- Holds the middle of a fixed 12 mm axle under a pool cleaner's hull, between two sponge rollers.
- Datum: axle centre, on the plane midway between the rollers.
- Hull seat: a flat ceiling 56 mm above the axle, 38 mm wide, reaching from 37 to 63.5 mm behind it. A wall closes its back, with a 2 mm corner radius.
- Two holes for 4.2 mm thread-forming screws enter the ceiling 50 mm behind the axle, 14 mm either side of the plane.
- Roller bushes present flanges 5.5 mm either side of the plane. Roller ends of 36 mm radius start at 7 mm, and sponges of 48 mm radius at 15 mm.
- Load: 210 N at the axle, upward at worst.
- Chlorinated water and grit.
- 8,000 a year.

The support must reach 50 mm forward from its screws through a slot only 14 mm wide between the roller ends. A narrow I-section does that: 9 mm wide, with a 3.2 mm web and 3.5 mm flanges. At the front of the seat 210 N × 38 mm puts about 5 MPa in a flange.

At the ceiling it widens into a 38 mm saddle, so the two screws can stand apart. Prising about the seat's front edge, the load pulls each with some 330 N (210 × 38 / 12 / 2).

The axle hub is 10 mm wide, which leaves 0.5 mm to each bush flange, and its bore starts at 12.15 mm so the axle slides through. The saddle's back corner is rounded by 2.2 mm to clear the hull's radius.

I mould it in glass-filled PBT, which stays stiff in water. The mould parts on the plane of symmetry, so both pockets draw straight out. One slide forms the saddle's top and screw holes.

The part in FreeCAD (millimetres):

```python
"""Roller support. The axle's centre lies at X = 169, Y = 48; X runs forward, Y up, and Z along the axle from the plane midway between the rollers."""

import math
import FreeCAD as App
import Part
from FreeCAD import Vector

PIN_DRAFT = 0.6
TAPPING = {2.9: (2.4, 3.3, 5.5, 2.4), 3.5: (2.9, 4.0, 6.6, 2.9), 4.2: (3.5, 4.7, 8.0, 3.5)}
CHASSIS_Y = 104
CHASSIS_WALL = 4
KNEE_Z = 58
CHASSIS_BLEND = CHASSIS_WALL / 2
NICHE_X, NICHE_Z, NICHE_ROUND, SUPPORT_SCREW = 25, 104, 6, (14, 119)
ROLLER_Y = 169
ROLLER_D = 96
ROLLER_Z = ROLLER_D / 2
AXLE_D = 12
PLUG_FROM = 7
BUSH_FLANGE_T = 1.5
SUPPORT_W = 9
SUPPORT_WALL = 3.5
SUPPORT_BLEND = 1.2


def tan(angle):
    return math.tan(math.radians(angle))


def section(points, z, inset=0, radius=0):
    """The clockwise outline at height z, moved inward by inset, with its corners rounded."""
    corners = []
    for i, point in enumerate(points):
        here = Vector(point[0], point[1], 0)
        before = Vector(points[i - 1][0], points[i - 1][1], 0)
        following = points[(i + 1) % len(points)]
        after = Vector(following[0], following[1], 0)
        a = (here - before).normalize()
        b = (after - here).normalize()
        normal_a, normal_b = Vector(a.y, -a.x, 0), Vector(b.y, -b.x, 0)
        inward = (normal_a + normal_b) * (1 / (1 + a.dot(b)))
        centre = here + Vector(0, 0, z) + inward * (inset + radius)
        middle = centre - inward * (radius / inward.Length)
        corners.append((centre - normal_a * radius, middle, centre - normal_b * radius))
    edges = []
    for i, (start, middle, end) in enumerate(corners):
        if radius:
            edges.append(Part.Arc(start, middle, end).toShape())
        edges.append(Part.LineSegment(end, corners[(i + 1) % len(corners)][0]).toShape())
    return Part.Wire(edges)


def drafted(points, height):
    """The outline raised from z = 0, narrowing by the draft."""
    return Part.makeLoft([section(points, 0), section(points, height, height * tan(PIN_DRAFT))], True, True)


def peg(d, z0, z1, draft=PIN_DRAFT):
    """A boss or core pin, d across at z0, that grows by its draft toward z1."""
    return Part.makeCone(d / 2, d / 2 + (z1 - z0) * tan(draft), z1 - z0, Vector(0, 0, z0))


def clearance(d, z0, z1):
    return Part.makeCylinder(TAPPING[d][1] / 2, z1 - z0, Vector(0, 0, z0))


back = CHASSIS_Y + 1.6
nose, heel = ROLLER_Y + 14, KNEE_Z + 8
outline = [(back, NICHE_Z), (135, NICHE_Z), (nose, ROLLER_Z + 13), (nose, ROLLER_Z - 8), (nose - 6, ROLLER_Z - 13), (ROLLER_Y - 9, ROLLER_Z - 13), (back, heel)]
saddle = [(back, NICHE_Z), (131, NICHE_Z), (131, NICHE_Z - SUPPORT_WALL - 1), (back + SUPPORT_WALL + 3, NICHE_Z - SUPPORT_WALL - 3), (back + SUPPORT_WALL, heel), (back, heel)]
web, reach, hub = 1.6, NICHE_X - NICHE_ROUND, PLUG_FROM - BUSH_FLANGE_T - 0.5

support = drafted(outline, SUPPORT_W / 2).fuse(drafted(saddle, reach)).removeSplitter()

growth = reach * tan(PIN_DRAFT)
floor = section(outline, web, SUPPORT_WALL, SUPPORT_BLEND + 0.3)
mouth = section(outline, web + reach, SUPPORT_WALL - growth, SUPPORT_BLEND + 0.3 + growth)
pocket = Part.makeLoft([floor, mouth], True, True)
pocket = pocket.makeFillet(SUPPORT_BLEND, [e for e in pocket.Edges if e.CenterOfMass.z < web + 0.01])
support = support.cut(pocket)

axle = Vector(ROLLER_Y, ROLLER_Z, 0)
boss = Part.makeCylinder(11, web).fuse(Part.makeCone(9.04, 9, hub - web, Vector(0, 0, web))).removeSplitter()
root = [e for e in boss.Edges if isinstance(e.Curve, Part.Circle) and abs(e.Curve.Radius - 9.04) < 0.01]
boss = boss.makeFillet(SUPPORT_BLEND, root)
support = support.fuse(boss.translated(axle)).removeSplitter()
support = support.cut(peg(AXLE_D + 0.15, 0, SUPPORT_W).translated(axle))

corner = Part.Vertex(back, NICHE_Z, reach / 2)
edge = min(support.Edges, key=lambda e: e.distToShape(corner)[0])
support = support.makeFillet(CHASSIS_BLEND + 0.2, [edge])  # clears the niche's corner

screw = App.Placement(Vector(SUPPORT_SCREW[1], NICHE_Z, SUPPORT_SCREW[0]), App.Rotation(Vector(1, 0, 0), 90))
support = support.cut(clearance(4.2, -1, 5).transformed(screw.toMatrix()))

result = support.fuse(support.mirror(Vector(0, 0, 0), Vector(0, 0, 1))).removeSplitter()
Part.show(result)
```
